The moving half of a toy's knife switch turns by hand on a riveted eyelet with a 2.5 mm tube, under whose head 0.5 mm is left for it. Measured from that pivot along the end wall, it must pass behind a sprung bronze finger centred at 8.65 mm, which bears 4.3 mm above the pivot's height, and come to rest on a round seat 4.6 mm wide, centred at 14.5 mm and level with the pivot; the far side wall's outer face is at 23 mm, and a child's finger needs something to lift beyond it. Thrown open, it stops on the near side wall's top edge, 7.3 mm to the other side and 1.3 mm down; it takes 20 N at its tip in the direction of swing, carries 2.2 A, and 30,000 are made a year.

The eyelet leaves 0.5 mm, so strength has to come from width and hardness: a strip 3.5 mm wide, stamped and formed from annealed spring steel, then hardened, tempered and nickel plated. At its open stop it sees 20 N x 29.7 mm on a section modulus of 1.02 mm³, or 580 MPa, which hard strip takes. Shut, it sees 440 MPa. Across its thickness it is far weaker, and a sideways pull can bend it.

It reaches 36.5 mm from the pivot, which puts about 13 mm outside the side wall. The rounded tip is turned outwards by 20 degrees, so that a fingertip gets behind it. The bend has a 4 mm radius, eight times the thickness, which is easy on the strip.

The eye is 6 mm across. The strip's back runs straight into it, and a 2 mm fillet blends the other edge.

A dimple 0.3 mm high, 9.1 mm from the pivot, passes under the bronze finger just before the blade lands. The child feels the click, and shaking can't lift the blade so easily. Its flanks stand at 45 degrees and stretch the strip from 1.4 to 1.65 mm, or by 18%. Hard strip would crack there, so the dimple is pressed before the blade is hardened.

CAD program (FreeCAD, mm):

```python
"""Blade. The dimple stands on the side of the contact's finger, z < 0; the tip is turned the other way."""

import FreeCAD as App
import Part
from FreeCAD import Vector
from math import asin, cos, degrees, radians, sin, sqrt

BAY_X = 7.25
PAD_D = 4.6
EYELET_HOLE = 2.6
BLADE_T, BLADE_W, BLADE_EYE_D, BLADE_NECK_R = 0.5, 3.5, 6, 2
BLADE_L, TIP_L, TIP_R, TIP_ANGLE = 32, 3.3, 4, 20       # from the pivot to the bend; beyond it the tip is turned outwards for a finger
BLADE_Y = (BLADE_EYE_D - BLADE_W) / 2                   # the strip's middle; its back runs straight into the eye
BLADE_SHUT = degrees(asin((PAD_D / 2 + BLADE_W / 2 - BLADE_Y) / (2 * BAY_X)))       # it lies on the other bay's spring seat
FINGER_X = (4.7, 7)
DIMPLE_D, DIMPLE_H = 0.8, 0.3   # on the blade; the finger clicks over it
DIMPLE_AT = ((2 * BAY_X - sum(FINGER_X) / 2 + BLADE_Y * sin(radians(BLADE_SHUT))) / cos(radians(BLADE_SHUT)), BLADE_Y)


def blade_arm():
    """What stays flat of the blade: the eye on the origin, and the strip up to the bend."""
    eye_r = BLADE_EYE_D / 2
    front, back = BLADE_Y - BLADE_W / 2, BLADE_Y + BLADE_W / 2

    # the neck's fillet touches the eye and the strip's front
    neck_y = front - BLADE_NECK_R
    neck = Vector(sqrt((eye_r + BLADE_NECK_R) ** 2 - neck_y ** 2), neck_y, 0)
    on_eye = neck * (eye_r / (eye_r + BLADE_NECK_R))
    on_strip = Vector(neck.x, front, 0)
    to_middle = (on_eye + on_strip) * 0.5 - neck
    neck_middle = neck + to_middle * (BLADE_NECK_R / to_middle.Length)

    end_front, end_back = Vector(BLADE_L, front, 0), Vector(BLADE_L, back, 0)
    eye_back = Vector(0, back, 0)
    outline = Part.Wire([
        Part.Arc(eye_back, Vector(-eye_r, 0, 0), on_eye).toShape(),
        Part.Arc(on_eye, neck_middle, on_strip).toShape(),
        Part.LineSegment(on_strip, end_front).toShape(),
        Part.LineSegment(end_front, end_back).toShape(),
        Part.LineSegment(end_back, eye_back).toShape(),
    ])
    arm = Part.Face(outline).extrude(Vector(0, 0, BLADE_T))
    return arm.cut(Part.makeCylinder(EYELET_HOLE / 2, BLADE_T + 2, Vector(0, 0, -1)))


def blade_tip(length):
    """The rounded tip, laid flat beyond the arm."""
    front, back = BLADE_Y - BLADE_W / 2, BLADE_Y + BLADE_W / 2
    round_x = BLADE_L + length - BLADE_W / 2
    p1, p2 = Vector(BLADE_L, front, 0), Vector(round_x, front, 0)
    p3, p4 = Vector(round_x, back, 0), Vector(BLADE_L, back, 0)
    outline = Part.Wire([
        Part.LineSegment(p1, p2).toShape(),
        Part.Arc(p2, Vector(BLADE_L + length, BLADE_Y, 0), p3).toShape(),
        Part.LineSegment(p3, p4).toShape(),
        Part.LineSegment(p4, p1).toShape(),
    ])
    return Part.Face(outline).extrude(Vector(0, 0, BLADE_T))


arm, tip = blade_arm(), blade_tip(TIP_L)
bend = (Vector(BLADE_L, 0, BLADE_T + TIP_R), Vector(0, -1, 0))

arm_end = max(arm.Faces, key=lambda f: f.CenterOfMass.x)
curve = arm_end.revolve(bend[0], bend[1], TIP_ANGLE)
tip.rotate(bend[0], bend[1], TIP_ANGLE)

dimple, hollow = [
    Part.makeCone(DIMPLE_D / 2, DIMPLE_D / 2 + DIMPLE_H, DIMPLE_H, Vector(*DIMPLE_AT, z - DIMPLE_H))
    for z in (0, BLADE_T)
]
blade = arm.multiFuse([curve, tip, dimple]).cut(hollow)

result = blade.removeSplitter()
Part.show(result)
```
